A 4 mm acrylic lid needs something underneath that its metal fittings can be screwed to. Each machine has three such places, two friction hinges and one stay, and one part should serve them all: 1,500 a year.

At a hinge, measure from the hinge axis. The lid's underside is 4 mm above it and the hinge leaf's seating face 2 mm below. The leaf is 24 mm wide, with M3 slots 20 mm forward of the axis and 7 mm either side of its middle. The hinge barrel has a 3.5 mm radius and stands higher than the seating face. The lid there reaches 15 mm to one side of the leaf's middle and 17 mm to the other.

The stay's bracket has two M3 holes 14 mm apart.

A hinge applies 0.45 N m. If someone pushes the open lid against its stop with 10 N, the stay pulls with about 38 N, 18 mm below the lid and 15.5 mm to one side of the pad's centre. The lid is see-through, so the part will show.

The lid itself is too thin for a threaded insert, so this block adds the depth. It is acrylic like the lid: it cements well to it and hardly shows. It is laser-cut from 6 mm sheet, exactly the gap between lid and hinge leaf, and drilled.

Two 4 mm holes, 14 mm apart, take M3 inserts set in hot. The inserts are 4 mm long and stay 2 mm away from the lid. The same spacing suits the hinge leaf and the stay's bracket, so one part does for all three places.

It is 26 mm square with 2 mm corners, which leaves at least 2 mm of lid on each side. At a hinge it starts 6 mm in front of the axis, 2.5 mm clear of the barrel.

The cement carries the load. A hinge gives 450 / (26³ / 6) = 0.15 N/mm². The stay's pull gives at most 38 x (18 + 15.5) / 2,929 + 38 / 676 = 0.5 N/mm², little for a cemented acrylic joint.

The part in CadQuery (millimetres):

```python
"""Hinge pad, as it sits at a hinge.

x = 0 is the middle of the hinge leaf and y = 0 the hinge axis, with -y forward.
z = 0 is the leaf's seating face, 2 mm below the axis; the lid lies on top.
"""

import cadquery as cq

PAD, PAD_Y, PAD_HOLES = (26, 26, 6), -19, [(-7, -20), (7, -20)]

result = (
    cq.Workplane("XY")
    .center(0, PAD_Y)
    .rect(*PAD[:2])
    .extrude(PAD[2])
    .edges("|Z")
    .fillet(2)
    .cut(cq.Workplane("XY").pushPoints(PAD_HOLES).circle(4 / 2).extrude(PAD[2]))
)
```
